This is the right half of a petrol-engined drone's fuselage skin. It meets a left half on the centre plane.

Positions are fore (+) or aft (−) of a datum 8 mm ahead of the wing root's trailing edge and 3 mm above it; heights are from the same point.
- Covers −980 to 790 mm, from tail ring to just past the firewall.
- Encloses a fuel tank 168 mm wide, from 72 to 330 mm and down to −270 mm, with 30 mm beside it at mid-height, to match the wiring space on the left. The tank lifts out under the wing.
- Hatch openings: 385 to 690 mm, 124 mm wide; −465 to −125 mm, 140 mm wide. Both straddle the centre.
- Landing strut flange in the belly: 76 × 42 mm, centred at 29 mm.
- M12 fuel coupling at 10 mm, height −100 mm. Antenna with 6 mm bush at −670 mm, height −160 mm.
- Wing over the tank: 375 mm chord, 15% thick, nose 3° up.
- On the centre, through the top: parachute anchors, 19 mm long and 44 mm wide, at 747 and −39 mm; fin spar at −735 mm; pitot hose at −668 mm; the tailplane's seat, 100 mm wide, from −836 mm aft. Through the belly: booster aiming screw at −378 mm.
- Belly screws, 11 mm from the centre: M6 for the launch lugs, 26 mm fore and aft of 560 and −445 mm; M6 for the booster socket at −74 and −38 mm; 4 mm for the skid at −300 and −190 mm. A 6 mm tank vent leaves the belly at 40 mm.
- Bulkheads inside carry the main loads.
- Petrol, oil, rain and rough landings.
- 200 a year.

Spilled petrol settles the material: PET sheet resists it even where paint is scraped off. At 200 a year, vacuum forming needs only a simple tool for a part 1.77 m long. A 4 mm sheet draws down to about 2.75 mm.

The tool releases sideways, so the top and belly slope 3° from the centre seam. The section is up to 120 mm wide on this side and 300 mm high. Its flat-sided shape leaves a little over 30 mm between skin and tank at mid-height. It narrows and rounds toward nose and tail.

Openings are routed after forming, because a formed edge would be thin and uneven. The wing saddle follows the underside of the wing and lets the tank out. The strut's opening has 1 mm of clearance all round. Screw, antenna, filler, vent and drain holes are drilled in a jig. Each bay has a 6 mm drain at its rear end, which is the low one while the drone stands 20° nose up on its launch frame. Without those at −678, −805 and −958 mm, rain that gets into the three bays behind −490 mm would stay there. The belly rises aft in these three, by up to 14°, so a drone that has lain level must be tipped nose up to empty them. The left half's designer is asked for the same three holes. The edge stops 0.08 mm short of the centre plane, leaving half the bond line.

The model, in build123d:

```python
"""Right shell."""

import math
from bisect import bisect
from collections import namedtuple
from functools import cache
from build123d import *

Bore = namedtuple("Bore", "at along d depth thread sink point", defaults=(0, 0, False))  # tapped depth; countersink across; ends in the drill's cone
Bar = namedtuple("Bar", "w h wall length start end", defaults=(0, 0))  # along x; wall 0: solid; start, end: mitres
Surface = namedtuple("Surface", "rows skin camber")  # rows: span, chord, trailing edge, thickness over chord
Opening = namedtuple("Opening", "rear front half corner")
LEFT = (-1, 0, 0)
AHEAD = (0, 1, 0)
UP = (0, 0, 1)
DOWN = (0, 0, -1)
SIDES = (1, -1)
COARSE = {3: 0.5, 4: 0.7, 5: 0.8, 6: 1, 8: 1.25, 10: 1.5}
CLEAR = {3: 3.4, 4: 4.5, 5: 5.5, 6: 6.6, 8: 9, 10: 10.5}
SEAM = 0.08
BULKHEAD = 9
HULL = ((-1222, 5, -48, -64, 2, 2), (-1212, 16, -30, -86, 2, 2), (-1182, 30, -14, -118, 2.2, 2.1), (-1110, 48, -3, -168, 2.8, 2.4),
        (-980, 68, -2, -220, 3.3, 2.7), (-760, 91, 2, -263, 3.8, 3), (-490, 110, 6, -294, 4.4, 3.3), (-250, 118, 7, -294, 4.8, 3.3),
        (0, 120, 6, -294, 5.4, 3.3), (364, 117, 2, -294, 4.3, 3.3), (560, 109, -6, -264, 3, 2.7), (790, 94, -20, -204, 2.1, 2.1))
NOSE = 790
TAIL_SPLIT = -980
BELLY = -294
HULL_WALL, HULL_DRAFT, HULL_STATIONS = 2.75, 3, 44
NOSE_HATCH, REAR_HATCH = Opening(385, 690, 62, 22), Opening(-465, -125, 70, 28)
PORT_Y = -545
PORT_Z = -122
PORT_D = 90
SOCKET_D = 12
ANTENNA_Y, ANTENNA_Z, ANTENNA_D = -670, -160, 6
VENT_Y, VENT_TURN, VENT_D = 40, 148, 6  # the tank breathes through the belly
FILLER_Y, FILLER_Z = 10, -100  # fuel goes in from outside, on the right
DRAIN_YS, DRAIN_TURN, DRAIN_D = (-958, -805, -678, -470, -38, 74, 376), 162, 6  # at the rear end of each bay, the low one on the launch frame
FIREWALL_Y = 757
FRONT_Y = 355
MIDDLE_Y = -58
PAD = 76
OLEO_Y = 29
OLEO_FLANGE = (76, 42, 8)
LUG_BOLT_X = 11
LUG_BOLT_Y = 26
FRONT_LUG_Y, REAR_LUG_Y, SOCKET_Y, SKID_SCREW_YS = 560, -445, -104, (-300, -190)
SOCKET_BOLT_YS = (30, 66)
AIM_Y = -378
AIM_WAY = 13
ANCHOR = Bar(19.05, 44.45, 0, 110)
INCIDENCE = 3
WING_TE = (0, -8, -3)
CHORD = 375
JOINT = 670
CENTRE = Surface(((-JOINT, CHORD, 0, 0.15), (JOINT, CHORD, 0, 0.15)), 1.85, 0.02)
TAIL_TE = (0, -1110, 4)
TAIL_CHORD = 275
FIN_SPAR_FOOT = (0, -714, -50)
FIN_SPAR_RAKE = 23
PITOT_HOSE_Y = -668
GROMMET_AT = (-40, -30)
GROMMET_D = 8


def sin(degrees):
    return math.sin(math.radians(degrees))


def cos(degrees):
    return math.cos(math.radians(degrees))


def tan(degrees):
    return math.tan(math.radians(degrees))


def slope(rise, run):
    return math.degrees(math.atan2(rise, run))


def steps(first, last, count):
    return [first + (last - first) * k / count for k in range(count + 1)]


def corners(x, y):
    return [(i * x, j * y) for j in SIDES for i in SIDES]


def solve(rising, low, high):
    """Where a rising function is nought."""
    for _ in range(32):
        middle = (low + high) / 2
        low, high = (middle, high) if rising(middle) < 0 else (low, middle)
    return middle


def seat(origin, z, x=None):
    return Plane(origin, x_dir=x, z_dir=z).location


def spot(place, x=0, y=0, z=0):
    return tuple((place * Pos(x, y, z)).position)


def way(place, direction, length=1):
    return tuple(((place * Pos(direction)).position - place.position).normalized() * length)


def hole_at(place, d, depth, thread=0, sink=0):
    return Bore(spot(place), way(place, DOWN), d, depth, thread, sink)


def drill(holes):
    """Takes plain, tapped and countersunk holes out of the part that is being built."""
    for hole in holes:
        plane = Plane(Vector(hole.at) - Vector(hole.along), z_dir=hole.along)
        tools = [Solid.make_cylinder((hole.d - COARSE[hole.d] if hole.thread else hole.d) / 2, hole.depth + 1, plane)]
        if hole.thread:
            tools.append(Solid.make_cylinder(hole.d / 2, hole.thread + 1, plane))
        if hole.sink:
            tools.append(Solid.make_cone(hole.sink / 2 + 1, 0, hole.sink / 2 + 1, plane))
        if hole.point:
            tools.append(Solid.make_cone(hole.d / 2, 0.05, (hole.d / 2 - 0.05) / tan(59), plane.offset(hole.depth + 1)))
        for tool in tools:
            add(tool, mode=Mode.SUBTRACT)


def block(x0, x1, y0, y1, z0, z1, mode=Mode.ADD):
    add(Solid.make_box(x1 - x0, y1 - y0, z1 - z0, Plane((x0, y0, z0))), mode=mode)


def peg(start, along, d, length, mode=Mode.ADD):
    add(Solid.make_cylinder(d / 2, length, Plane(start, z_dir=along)), mode=mode)


def outline(points, radius=0, plane=Plane.XY):
    """A polygon with rounded corners."""
    if sum(a[0] * b[1] - a[1] * b[0] for a, b in zip(points, [*points[1:], points[0]])) < 0:
        points = points[::-1]
    face = Face(Wire.make_polygon([(*p, 0) for p in points]))
    return plane * (face.fillet_2d(radius, face.vertices()) if radius else face)


def window(u0, u1, v0, v1, radius=0, plane=Plane.XY):
    return outline([(u0, v0), (u1, v0), (u1, v1), (u0, v1)], radius, plane)


def rout(outlines, reach=60):
    """Takes outlines that are drawn in plan out of the part that is being built."""
    for face in outlines:
        add(Solid.extrude(face.translate((0, 0, -reach)), (0, 0, 2 * reach)), mode=Mode.SUBTRACT)


def curve(points):
    return Edge.make_spline(points, parameters=list(range(len(points))))


@cache
def station(rows, at):
    """The sizes at that place, on curves that pass through the rows and never overshoot them."""
    rates = [[(v - u) / (b[0] - a[0]) for u, v in zip(a, b)] for a, b in zip(rows, rows[1:])]
    slopes = [rates[0], *([2 * p * q / (p + q) if p * q > 0 else 0 for p, q in zip(a, b)] for a, b in zip(rates, rates[1:])), rates[-1]]
    k = min(max(bisect([r[0] for r in rows], at) - 1, 0), len(rows) - 2)
    h = rows[k + 1][0] - rows[k][0]
    t = (at - rows[k][0]) / h
    return [(1 + 2 * t) * (1 - t) ** 2 * a + t * (1 - t) ** 2 * h * p + t * t * (3 - 2 * t) * b + t * t * (t - 1) * h * q
            for a, b, p, q in zip(rows[k], rows[k + 1], slopes[k], slopes[k + 1])]


def hull_skin(y, turn):
    """x and z of the right side, turn degrees round from the top seam."""
    _, half, top, bottom, upper, lower = station(HULL, y)
    full = upper if turn < 90 else lower
    reach = (abs(sin(turn)) ** full + abs(cos(turn)) ** full) ** (-1 / full)
    x = half * reach * sin(turn)
    return x, (top + bottom) / 2 + ((top - bottom) / 2 - x * tan(HULL_DRAFT)) * reach * cos(turn)


def hull_normal(y, turn):
    turn = min(max(turn, 0.1), 179.9)
    (x0, z0), (x1, z1), (x2, z2), (x3, z3) = hull_skin(y, turn - 0.05), hull_skin(y, turn + 0.05), hull_skin(y - 0.5, turn), hull_skin(y + 0.5, turn)
    normal = (z0 - z1, (z1 - z0) * (x3 - x2) - (x1 - x0) * (z3 - z2), x1 - x0)
    return [v / math.hypot(*normal) for v in normal]


def hull_point(y, turn, inset=0):
    (x, z), (nx, _, nz) = hull_skin(y, turn), hull_normal(y, turn)
    return x - inset * nx / (nx * nx + nz * nz), z - inset * nz / (nx * nx + nz * nz)


def hull_side(y, inset=0, edge=0):
    """The right half of a section, from seam to seam."""
    points = [hull_point(y, turn, inset) for turn in steps(0, 180, 30)]
    return [(x if 0 < k < len(points) - 1 else edge, y, z) for k, (x, z) in enumerate(points)]


def hull_width(y, z, inset=0):
    return hull_point(y, solve(lambda turn: z - hull_point(y, turn, inset)[1], 0, 180), inset)[0]


def on_hull(y, turn, side=1):
    """A place on the skin whose z points outward."""
    (x, z), (nx, ny, nz) = hull_skin(y, turn), hull_normal(y, turn)
    return seat((side * x, y, z), (side * nx, ny, nz), Vector(AHEAD).cross(Vector(side * nx, ny, nz)))


def on_top(x, y):
    return on_hull(y, solve(lambda turn: hull_skin(y, turn)[0] - abs(x), 0, 90), math.copysign(1, x))


def on_side(side, y, z):
    return on_hull(y, solve(lambda turn: z - hull_skin(y, turn)[1], 0, 180), side)


def on_belly(y):
    """A place on the bottom seam; y runs along it and z points into the fuselage."""
    return Pos(0, y, station(HULL, y)[3]) * Rot(slope(station(HULL, y + PAD / 2)[3] - station(HULL, y - PAD / 2)[3], PAD), 0, 0)


def row_at(surface, span):
    k = min(max(bisect([r[0] for r in surface.rows], span) - 1, 0), len(surface.rows) - 2)
    a, b = surface.rows[k:k + 2]
    t = (span - a[0]) / (b[0] - a[0])
    chord = a[1] + t * (b[1] - a[1])
    return span, chord, a[2] + t * (b[2] - a[2]), (a[1] * a[3] + t * (b[1] * b[3] - a[1] * a[3])) / chord


def foil_point(surface, row, side, turn, inset=0):
    """y and z of a NACA four-digit section, turn degrees (0 to 90) back from its nose, with the skin laid round it."""
    _, chord, back, thick = row
    length, depth = chord - 2 * surface.skin, chord * thick - 2 * surface.skin

    def core(turn):
        u = 1 - cos(turn)
        half = 5 * depth * (0.2969 * u ** 0.5 - 0.126 * u - 0.3516 * u ** 2 + 0.2843 * u ** 3 - 0.1036 * u ** 4)
        camber = (0.8 * u - u * u) / 0.16 if u < 0.4 else (0.2 + 0.8 * u - u * u) / 0.36
        return back + surface.skin + length * (1 - u), surface.camber * length * camber + side * math.copysign(1, turn) * half

    (y, z), (y0, z0), (y1, z1) = core(turn), core(turn - 0.01), core(turn + 0.01)
    out = (surface.skin - inset) / math.hypot(y1 - y0, z1 - z0) * side
    return y + (z1 - z0) * out, z - (y1 - y0) * out


def foil_height(surface, side, y, inset=0, span=0):
    row = row_at(surface, span)
    return foil_point(surface, row, side, solve(lambda turn: y - foil_point(surface, row, side, turn, inset)[0], 0, 90), inset)[1]


WING = Pos(WING_TE) * Rot(INCIDENCE, 0, 0)


def wing_level(side, y):
    """Height of the wing's upper or lower skin over the datum."""
    along = (y - WING_TE[1]) / cos(INCIDENCE)
    return spot(WING, 0, along, foil_height(CENTRE, side, along))[2]


SHELL_STEP = (NOSE - TAIL_SPLIT) / HULL_STATIONS
SHELL_YS = steps(TAIL_SPLIT - SHELL_STEP, NOSE + SHELL_STEP, HULL_STATIONS + 2)
ANCHOR_YS = (FIREWALL_Y - ANCHOR.w / 2, MIDDLE_Y + BULKHEAD + ANCHOR.w / 2)
FIN_SPAR_Y = FIN_SPAR_FOOT[1] + FIN_SPAR_FOOT[2] * tan(FIN_SPAR_RAKE)
TOP_OPENINGS = [NOSE_HATCH, REAR_HATCH, Opening(TAIL_SPLIT - 20, TAIL_TE[1] + TAIL_CHORD - 1, 50, 8),
                Opening(FIN_SPAR_Y - 13, FIN_SPAR_Y + 14, 10, 4), Opening(PITOT_HOSE_Y - 7, PITOT_HOSE_Y + 7, 7, 4),
                *[Opening(y - ANCHOR.w / 2 - 1.5, y + ANCHOR.w / 2 + 1.5, ANCHOR.h / 2 + 1.5, 4) for y in ANCHOR_YS]]
SADDLE_YS = (WING_TE[1] - 3, 60, 130, 200, 260, 290, 315, 338)
FRONT_LUG_SEAT = on_belly(FRONT_LUG_Y)
LUG_BOLTS = corners(LUG_BOLT_X, LUG_BOLT_Y)
KEEL_BOLTS = [*[(x, REAR_LUG_Y + y) for x, y in LUG_BOLTS], *[(side * LUG_BOLT_X, SOCKET_Y + y) for y in SOCKET_BOLT_YS for side in SIDES]]
SKID_SCREWS = [(side * LUG_BOLT_X, y) for y in SKID_SCREW_YS for side in SIDES]
FILLER, GROMMET = on_side(1, FILLER_Y, FILLER_Z), on_top(*GROMMET_AT)


def opening_outline(opening, grow=0):
    return window(-opening.half - grow, opening.half + grow, opening.rear - grow, opening.front + grow, max(opening.corner + grow, 3))


def saddle_outline():
    """The opening under the wing: its rim stays just below the lower skin."""
    right = [(round(hull_width(y, wing_level(-1, max(y, 0)) - 2)), y) for y in SADDLE_YS] + [(35, FRONT_Y - 1)]
    return outline(right + [(-x, y) for x, y in right[::-1]], 8)


def oleo_flange(grow=0):
    wide, long, _ = OLEO_FLANGE
    return window(-wide / 2 - grow, wide / 2 + grow, OLEO_Y - long / 2 - grow, OLEO_Y + long / 2 + grow, 8 + grow)


def belly_openings():
    """For the strut's flange and the aiming screw."""
    return [oleo_flange(1), window(-AIM_WAY / 2, AIM_WAY / 2, AIM_Y - AIM_WAY / 2, AIM_Y + AIM_WAY / 2, 4)]


def shell_holes(side):
    belly = [Bore((x, y, BELLY), UP, CLEAR[6], 6) for x, y in KEEL_BOLTS] + [Bore((x, y, BELLY), UP, CLEAR[4], 6) for x, y in SKID_SCREWS]
    belly += [hole_at(FRONT_LUG_SEAT * Pos(x, y, 0) * Rot(180, 0, 0), CLEAR[6], 6) for x, y in LUG_BOLTS]
    belly += [hole_at(on_hull(VENT_Y, VENT_TURN), VENT_D + 0.2, 5), *[hole_at(on_hull(y, DRAIN_TURN, side), DRAIN_D, 5) for y in DRAIN_YS]]
    fittings = [hole_at(on_side(side, ANTENNA_Y, ANTENNA_Z), ANTENNA_D + 0.2, 5), hole_at(FILLER, SOCKET_D + 0.2, 5), hole_at(GROMMET, GROMMET_D, 5)]
    return [hole for hole in belly + fittings if hole.at[0] * side > 0]


side = 1

with BuildPart() as half:
    sections = []
    for y in SHELL_YS:
        outer, inner = ([(side * x, y, z) for x, y, z in hull_side(y, inset, SEAM)] for inset in (0, HULL_WALL))
        sections.append(Wire([curve(outer), Edge.make_line(outer[-1], inner[-1]), curve(inner[::-1]), Edge.make_line(inner[0], outer[0])]))
    add(Solid.make_loft(sections))
    block(-200, 200, TAIL_SPLIT, NOSE, BELLY - 20, 20, Mode.INTERSECT)
    rout([saddle_outline(), *map(opening_outline, TOP_OPENINGS)])
    rout([Pos(0, 0, BELLY) * face for face in belly_openings()], 20)
    if side < 0:
        peg((-60, PORT_Y, PORT_Z), LEFT, PORT_D, 70, Mode.SUBTRACT)
    drill(shell_holes(side))

result = half.part
```
